- Upright pivot of a robotic mower's front castor. It swivels freely, and drops 8 mm when the nose is lifted, which a sensor must notice.
- Datum: underside of the plastic fork's crown; heights upward in mm.
- Fork: hole 7.87 across, from 0 to 14; it must neither turn nor pull off. The wheel's tread passes at -4.
- Two plain bushes, bore 8, from 14 to 24 and from 35 to 45. They stay in the chassis; the upper one's top face ends the drop.
- A magnet, 5 across and 3 high, sits flush in the stem's top. The sensor's face is at 62, and the gap to it should be under 2 with the castor up.
- Load: 150 N upward, 16 behind the axis, together with 50 N backward at 36 below the datum.
- Wet and gritty. 30,000 a year.

A headed pin does this job, and at 30,000 a year cold heading makes it with little waste. Stainless 304 stands the wet. The shank is ground to 7.95 mm, which runs in the 8 mm bushes and presses into the fork's hole with 0.08 mm of interference.

The load bends it most at the lower bush: 150 x 16 + 50 x 55 = 5,150 N mm. Over 49 mm³ that is 104 MPa, about half the yield of even soft 304.

The head, 13 mm across and 2.4 mm high, bears under the crown, so the fork cannot drop off the stem when the nose is lifted. A groove at 53 mm takes a circlip, which lands on the upper bush after 8 mm of drop.

The stem ends at 60.5 mm, 1.5 mm below the sensor. A drilled pocket, 5.1 mm across and 3 mm deep, holds the magnet.

The part in build123d (millimetres):

```python
"""Castor stem."""

import math
from functools import cache
from build123d import *

CROWN_Z = 68
FORK_TOP = 82
BUSH = (8, 10, 10, 15, 1)
CASTOR_BUSHES = (FORK_TOP + BUSH[4], 112)  # the faces that their flanges lie on
CASTOR_DROP, STEM_D, STEM_TOP, STEM_MAGNET = 8, 7.95, 128.5, (5, 3)  # lifted, the mower lets its castor drop away from the lift sensor


def outline(corners, inset=0.0, plane=Plane.XY):
    """A closed wire through corners (x, y, radius), drawn in by inset."""
    spots = [Vector(*c[:2]) for c in corners]
    hand = math.copysign(1, sum(a.cross(b).Z for a, b in zip(spots, spots[1:] + spots[:1])))
    runs = []
    for i, p in enumerate(spots):
        u, v = (p - spots[i - 1]).normalized(), (spots[(i + 1) % len(spots)] - p).normalized()
        m, n = (Vector(-w.Y, w.X) * hand for w in (u, v))
        p, turn = p + (m + n) * (inset / (1 + m.dot(n))), math.atan2(u.cross(v).Z, u.dot(v))
        radius = corners[i][2] if len(corners[i]) > 2 else 0
        if radius:
            radius = max(radius - inset * hand * math.copysign(1, turn), 0.3)
            back, sag = radius * abs(math.tan(turn / 2)), radius / math.cos(turn / 2) - radius
            runs.append([p - u * back, p + (v - u).normalized() * sag, p + v * back])
        else:
            runs.append([p])
    edges = []
    for run, after in zip(runs, runs[1:] + runs[:1]):
        if len(run) == 3:
            edges.append(Edge.make_three_point_arc(*map(plane.from_local_coords, run)))
        edges.append(Edge.make_line(plane.from_local_coords(run[-1]), plane.from_local_coords(after[0])))
    return Wire(edges)


def turned(profile, at=(0, 0)):
    """A half section (radius, z, corner radius), revolved about an upright axis."""
    return Solid.revolve(Face(outline(profile, 0, Plane.XZ)), 360, Axis.Z).translate((*at[:2], 0))


HEAD_H = 0.3  # of a pin's diameter


def clip_pin(d, head, groove, at, width, length):
    """A headed pin from z = 0, with a circlip's groove."""
    r = d / 2
    with BuildPart() as pin:
        add(turned([(0, -HEAD_H * d), (head / 2, -HEAD_H * d, 0.6), (head / 2, 0), (r, 0), (r, at), (groove / 2, at), (groove / 2, at + width), (r, at + width), (r, length - 0.6), (r - 0.6, length), (0, length)]))
    return pin.part


STEM_CLIP = CASTOR_BUSHES[1] + BUSH[4] + CASTOR_DROP
STEM = (STEM_D, 13, 7.6, STEM_CLIP - 0.05 - CROWN_Z, 0.9, STEM_TOP - CROWN_Z)
STEM_POCKET = (STEM_MAGNET[0] + 0.1, STEM_MAGNET[1], 1.5)  # drilled for the magnet: diameter, depth, point


@cache
def make_castor_stem():
    (d, deep, point), top = STEM_POCKET, STEM[-1]
    with BuildPart() as stem:
        add(clip_pin(*STEM))
        add(turned([(0, top - deep - point), (d / 2, top - deep), (d / 2, top), (0, top)]), mode=Mode.SUBTRACT)
    return stem.part


result = make_castor_stem()
```
